- The right half of a driverless truck's front cover, over live 48 V units; 150 a year, 0 to 30 °C.
- Datum: x from the middle, y from the nose, z from the floor.
- It continues a steel skirt that ends at z 350: flat nose, 45° face from x 215, y 0 to x 430, y 215, corners of radius 80. Its mirror half meets it at x 0.
- The top rises at 28° from z 1,688 at the nose to a roof at y 404. A door begins at y 328.
- M6 screws: nose x 40, z 412, 866 and 1,318; side y 298, z 500, 1,105 and 1,710, with 8 mm collars.
- Charging contacts, 200 x 138, show at x 0, z 750. A steel post 256 wide, against the cover's back up to z 1,465, closes the window round them and takes the nose screws. A console 140 to 250 wide fills the middle above z 1,380; from z 1,480 its face leans back by 30° until it meets the sloping top.
- On the 45° face, 134 from its front corner: a 120 mm fan at z 1,462, an air inlet at z 495, and snap-in handles, 100 x 34, at z 655 and 1,300.

A shell over 1.5 m tall would need a very costly injection mould for 150 a year. I vacuum-form it in ABS on a one-sided mould and rout the edges and openings afterwards. The wall is 3 mm, and the ridges at the top are rounded by 12 mm so that the sheet isn't drawn thin there.

ABS shrinks more than the steel behind it. From the middle of the screws to the outermost is 650 mm; over 20 °C that makes 650 x 78e-6 x 20 = 1.0 mm. The holes are 11 mm round 8 mm collars, which gives 1.5 mm each way. The nose holes are slots, 24 wide.

Each vent is a set of curved slots 5 mm wide, too narrow for a finger, within a 116 mm circle. The contacts' window leaves 18 mm at the side and 9 above and below. The console's opening follows its outline with a 2.5 mm gap. The edge at the middle stays 3 mm short, so the two halves never press together.

The model, in CadQuery:

```python
"""Right cover."""

import math
import cadquery as cq


def tan(degrees):
    return math.tan(math.radians(degrees))


def sin(degrees):
    return math.sin(math.radians(degrees))


def cos(degrees):
    return math.cos(math.radians(degrees))


SHEET = 2
STRIP = 4
BEND_R = 4
HALF, LENGTH, HEIGHT = 430, 610, 1900
NOSE_HALF, CORNER_R = 215, 80
NOSE_TOP, TOP_SLOPE = 1688, 28
SKIRT_TOP = 350
ROOF_Y = 404
ROOF_LIP = 1865
CORNER_RUN = CORNER_R * tan(22.5)
COVER_WALL = 3
COVER_EDGE_R = 12
COVER_FACE = STRIP - COVER_WALL
COVER_LOW, COVER_REAR, COVER_END, COVER_CORNER_R, SEAM = SKIRT_TOP + 2, 318, ROOF_Y - 2, 50, 3
COVER_HOLE = 11  # the covers float 1.5 round their collars, as ABS shrinks in a cold store
SCREW_SLOT = 24
VENT_AT, VENT_R, VENT_HEIGHTS, VENT_SLOT, VENT_PITCH = 134, 58, (495, 1462), 5, 12
HANDLE_HEIGHTS, HANDLE_W, HANDLE_H = (655, 1300), 100, 34
CONSOLE_LOW, CONSOLE_KNEE, CONSOLE_LEAN, CONSOLE_GAP = 1380, 1480, 30, 2.5
CONSOLE_TIP, CONSOLE_WAIST, CONSOLE_HALF, CONSOLE_TAPER = 70, 97, 125, 150
CONTACT_Z = 750
CONTACT_WINDOW = (236, 156)
COLLAR_T = 1

CHAMFER = cq.Plane(origin=(NOSE_HALF, 0, 0), xDir=(1, 1, 0), normal=(1, -1, 0))
TOP = cq.Plane(origin=(0, 0, NOSE_TOP), xDir=(1, 0, 0), normal=(0, -sin(TOP_SLOPE), cos(TOP_SLOPE)))
DESK = cq.Plane(origin=(0, STRIP - SHEET, CONSOLE_KNEE), xDir=(1, 0, 0), normal=(0, -cos(CONSOLE_LEAN), sin(CONSOLE_LEAN)))
CHEEK = cq.Plane(origin=(CONSOLE_HALF, 0, CONSOLE_KNEE), xDir=(0, 1, tan(8) / tan(7)), normal=(-1, -tan(8), tan(7)))
FRONT_SCREWS = [(40, z) for z in (412, 866, 1318)]
SIDE_SCREWS = [(298, z) for z in (500, 1105, 1710)]
SCREW_LENGTH = 12


def profile(*corners):
    """A closed outline; a third number rounds that corner."""
    sketch = cq.Sketch().polygon([corner[:2] for corner in (*corners, corners[0])])
    for x, y, *radius in corners:
        if radius:
            sketch = sketch.reset().vertices(cq.NearestToPointSelector((x, y, 0))).fillet(radius[0])
    return sketch.reset()


def panels(places, width, height, radius):
    """Like rounded rectangles about the places."""
    return cq.Sketch().push(places).rect(width, height).reset().vertices().fillet(radius).reset()


def nose_corners(inset):
    """The two right-hand corners of the plan, so far inside the skirt's face."""
    shift = inset * tan(22.5)
    return [(NOSE_HALF - shift, inset, CORNER_R - inset), (HALF - inset, HALF - NOSE_HALF + shift, CORNER_R - inset)]


def lies_in(edge, plane):
    return all(abs(plane.toLocalCoords(edge.positionAt(u)).z) < 1e-3 for u in (0, 0.5, 1))


def cover_form(inset, margin=60):
    """The right cover as a solid, so far under its skin, and larger by the margin that is trimmed off."""
    face, low, rear = COVER_FACE + inset, COVER_LOW - margin, COVER_END + margin
    top, cheek, desk = [cq.Workplane(plane).workplane(offset=-inset) for plane in (TOP, CHEEK, DESK)]
    body = (
        cq.Workplane("XY", origin=(0, 0, low))
        .placeSketch(profile((-margin, face), *nose_corners(face), (HALF - face, rear), (-margin, rear)))
        .extrude(HEIGHT)
        .cut(top.rect(4000, 4000).extrude(1000))
        .cut(cheek.rect(4000, 4000).extrude(1000))
    )
    body = (
        body.edges()
        .filter(lambda e: lies_in(e, top.plane) or lies_in(e, cheek.plane))
        .filter(lambda e: e.Center().y < rear - 1 and e.Center().z > low + 1)
        .fillet(COVER_EDGE_R - inset)
    )

    # the bed of the console, between the cheek and the seam
    desk_slope, top_slope = 1 / tan(CONSOLE_LEAN), tan(TOP_SLOPE)
    desk_z = CONSOLE_KNEE - (STRIP - SHEET) * desk_slope - inset / sin(CONSOLE_LEAN)  # both at y = 0
    top_z = NOSE_TOP - inset / cos(TOP_SLOPE)
    brow = (top_z - desk_z) / (desk_slope - top_slope)
    bed = (
        cq.Workplane("YZ", origin=(-margin, 0, 0))
        .polyline([
            (face, low),
            (face, desk_z + face * desk_slope),
            (brow, top_z + brow * top_slope),
            (rear, top_z + rear * top_slope),
            (rear, low),
        ])
        .close()
        .extrude(margin + NOSE_HALF - CORNER_RUN - 6)
    )
    return (
        body.union(bed)
        .edges()
        .filter(lambda e: lies_in(e, desk.plane) and all(e.positionAt(u).x > CONSOLE_WAIST for u in (0, 0.5, 1)))
        .fillet(BEND_R + inset)
    )


def vent(height):
    """A vent's slots: arcs about a point on its rim."""
    x, y = VENT_AT + VENT_R * cos(45), height - VENT_R * sin(45)
    reach, w = VENT_R - VENT_SLOT / 2, VENT_SLOT / 2

    def at(radius, angle, beyond=0):
        return (x + radius * cos(angle) - beyond * sin(angle), y + radius * sin(angle) + beyond * cos(angle))

    slots = cq.Workplane(CHAMFER)
    for radius in range(VENT_PITCH + 2, 2 * VENT_R - 4, VENT_PITCH):
        half = math.degrees(math.acos((VENT_R**2 + radius**2 - reach**2) / (2 * VENT_R * radius)))
        start, end = 135 - half, 135 + half
        slots = (
            slots.moveTo(*at(radius + w, start))
            .threePointArc(at(radius + w, 135), at(radius + w, end))
            .threePointArc(at(radius, end, w), at(radius - w, end))
            .threePointArc(at(radius - w, 135), at(radius - w, start))
            .threePointArc(at(radius, start, -w), at(radius + w, start))
            .close()
        )
    return slots.extrude(-10)


# What is routed out of the right cover
gap, (width, height) = CONSOLE_GAP, CONTACT_WINDOW
lip_drop = HEIGHT - ROOF_LIP
contact = profile(
    (-20, CONTACT_Z - height / 2, 14),
    (width / 2, CONTACT_Z - height / 2, 14),
    (width / 2, CONTACT_Z + height / 2, 14),
    (-20, CONTACT_Z + height / 2, 14),
)
console = profile(
    (-20, CONSOLE_LOW - gap),
    (CONSOLE_TIP + gap, CONSOLE_LOW - gap, 14),
    (CONSOLE_WAIST + gap, CONSOLE_KNEE - 8),
    (CONSOLE_WAIST + gap, CONSOLE_KNEE + 5),
    (CONSOLE_HALF + gap, CONSOLE_KNEE + CONSOLE_TAPER * cos(CONSOLE_LEAN)),
    (CONSOLE_HALF + gap, HEIGHT + 25),
    (-20, HEIGHT + 25),
)
side = profile(
    (COVER_REAR, COVER_LOW - 20),
    (COVER_END + 20, COVER_LOW - 20),
    (COVER_END + 20, ROOF_LIP),
    (COVER_END - 14, ROOF_LIP, 20),
    (COVER_REAR, NOSE_TOP + COVER_REAR * tan(TOP_SLOPE) - lip_drop + 6, 40),
)
screws = panels(FRONT_SCREWS, SCREW_SLOT, COVER_HOLE, 5)
handles = panels([(VENT_AT, z) for z in HANDLE_HEIGHTS], HANDLE_W, HANDLE_H, 4)

outline = profile(
    (-10, COVER_LOW),
    (COVER_REAR, COVER_LOW, COVER_CORNER_R),
    (COVER_REAR, 500),
    (COVER_END, 500),
    (COVER_END, 2000),
    (-10, 2000),
)

part = (
    cover_form(0)
    .cut(cover_form(COVER_WALL, 70))
    .intersect(cq.Workplane("YZ", origin=(SEAM, 0, 0)).placeSketch(outline).extrude(HALF))
)
for opening in (contact, console):
    part = part.cut(cq.Workplane("XZ", origin=(0, -5, 0)).placeSketch(opening).extrude(-LENGTH))
part = part.cut(cq.Workplane("YZ", origin=(HALF, 0, 0)).placeSketch(side).extrude(-10))
for z in VENT_HEIGHTS:
    part = part.cut(vent(z))
part = part.cut(cq.Workplane(CHAMFER).placeSketch(handles).extrude(-10))
part = part.cut(cq.Workplane("XZ", origin=(0, -5, 0)).placeSketch(screws).extrude(-15))
part = part.cut(
    cq.Workplane("YZ", origin=(HALF - COVER_FACE + COLLAR_T, 0, 0))
    .pushPoints(SIDE_SCREWS)
    .circle(COVER_HOLE / 2)
    .extrude(-SCREW_LENGTH)
)

result = part
```
